Datum: rotor axis, X right, Y up, mm.
- End ring of a spinning cage, at the door. A wafer cassette slides through it.
- Cassette: feet at Y −91, 110 wide overall; 160 over the walls; flanges 176 wide, tops at Y 27.5. Wafers of 150 centred at Y −7.
- Welded to the inner face: bars with guide faces at Y −91, X ±42 to ±54.7; rails with guide faces at Y 29 and inner faces at X ±83. The cassette must pass onto them without a step.
- Also welded there: a 9.5 rod at (0, 128), to be located; 8 mm rod feet on radii at 190° and 350°, from 102 to 121 out; 19 mm wide tabs at 63° and 117°, from 101.5 out.
- Pull up to 540 N per member, at 1,800 rpm.
- Balance: holes must remove a net 1,200 g·mm from the +Y side.
- Bowl opening 290. Deionised water. 150 a year.

The cassette sets the opening and the welded members set the land round it. I use 316L for the water and the welding. A laser-cut blank is turned to 280 × 8 mm, which leaves 5 mm a side in the bowl, and the opening is milled.

The opening is a 202 mm circle. The flanges' top corners pass 92 mm from the axis, so they clear it. A flat at Y −91 and a lug at each rail bring the edge flush with the guide faces. The flat is 111 mm wide, more than the 109.4 over both bars. On the door side, flat and lugs have a 3 mm lead-in at 30°.

A blind seat 3 mm deep locates the 9.5 mm rod. Two 18 mm holes near the top take off about 2,900 g·mm. Five smaller holes lower down give back 1,700, which leaves the 1,200 asked for.

The part in build123d (millimetres):

```python
"""Front ring."""

from build123d import *

ROTOR_D = 280
RING_T = 8
RIM_CHAMFER = 0.8
EDGE, HOLE_EDGE = 0.5, 0.3
SEAT_DEPTH = 3  # a flat-bottomed seat locates the 9.5 mm rod for welding
OPENING_D = 202
OPENING_R = 3.5
FLAT_W = 111  # wider than the two bars, so that all of each guide face is a level way in
LUG_R = 1
LEAD_W, LEAD_ANGLE, LEAD_R = 3, 30, 4.5  # lead-in on the door side of the flat and the lugs
LUG_LEAD_L = 9
RING_HOLES = [(0, -114, 5), (-74.5, -95, 15), (78.5, -88.5, 9), (102.5, -61, 4), (113.5, -36.5, 4)]
RING_HOLES += [(-71, 93, 18), (92, 83, 18)]
BAR_Y = -91
RAIL_X, RAIL_Y = 83, BAR_Y + 120  # inner face, guide face
MIDDLE_SEAT_D = 9.6
MIDDLE_Y = 128
STANDING = (Align.CENTER, Align.CENTER, Align.MIN)
SIDES = (-1, 1)
LEAD_INS = [(0, BAR_Y - LEAD_W + LEAD_R, FLAT_W)]  # middle and length of each
LEAD_INS += [(side * (RAIL_X + LUG_LEAD_L / 2), RAIL_Y + LEAD_W - LEAD_R, LUG_LEAD_L) for side in SIDES]


def ring_opening():
    """A circle with a flat that runs past both bars, less a lug at the end of each rail."""
    with BuildSketch() as opening:
        Circle(OPENING_D / 2)
        with Locations((0, BAR_Y)):
            Rectangle(FLAT_W + 2 * OPENING_R, -BAR_Y, align=(Align.CENTER, Align.MIN))
            Rectangle(OPENING_D, OPENING_D, align=(Align.CENTER, Align.MAX), mode=Mode.SUBTRACT)
        with Locations([(side * (RAIL_X + OPENING_D / 2), RAIL_Y) for side in SIDES]):
            Rectangle(OPENING_D, OPENING_D, align=(Align.CENTER, Align.MIN), mode=Mode.SUBTRACT)
        corners = opening.vertices().sort_by_distance((0, 0, 0))
        fillet(corners[2:], OPENING_R)
        fillet(opening.vertices().sort_by_distance((0, 0, 0))[:2], LUG_R)
    return opening.sketch


opening = ring_opening()
with BuildPart() as ring:
    Cylinder(ROTOR_D / 2, RING_T, align=STANDING)
    chamfer(ring.edges().filter_by(GeomType.CIRCLE), RIM_CHAMFER)
    extrude(opening, RING_T, mode=Mode.SUBTRACT)
    chamfer([e for face in ring.faces().filter_by(Axis.Z) for e in face.inner_wires()[0].edges()], EDGE)
    for x, y, length in LEAD_INS:
        with BuildSketch(), Locations((x, y)):
            SlotCenterToCenter(length, 2 * LEAD_R)
        extrude(amount=RING_T - 1, taper=LEAD_ANGLE, mode=Mode.SUBTRACT)
    for x, y, d in RING_HOLES:
        with Locations(Pos(x, y, RING_T), Pos(x, y, 0) * Rot(X=180)):
            CounterSinkHole(d / 2, d / 2 + HOLE_EDGE, counter_sink_angle=90)
    with Locations((0, MIDDLE_Y, RING_T)):
        Hole(MIDDLE_SEAT_D / 2, SEAT_DEPTH)

result = ring.part
```
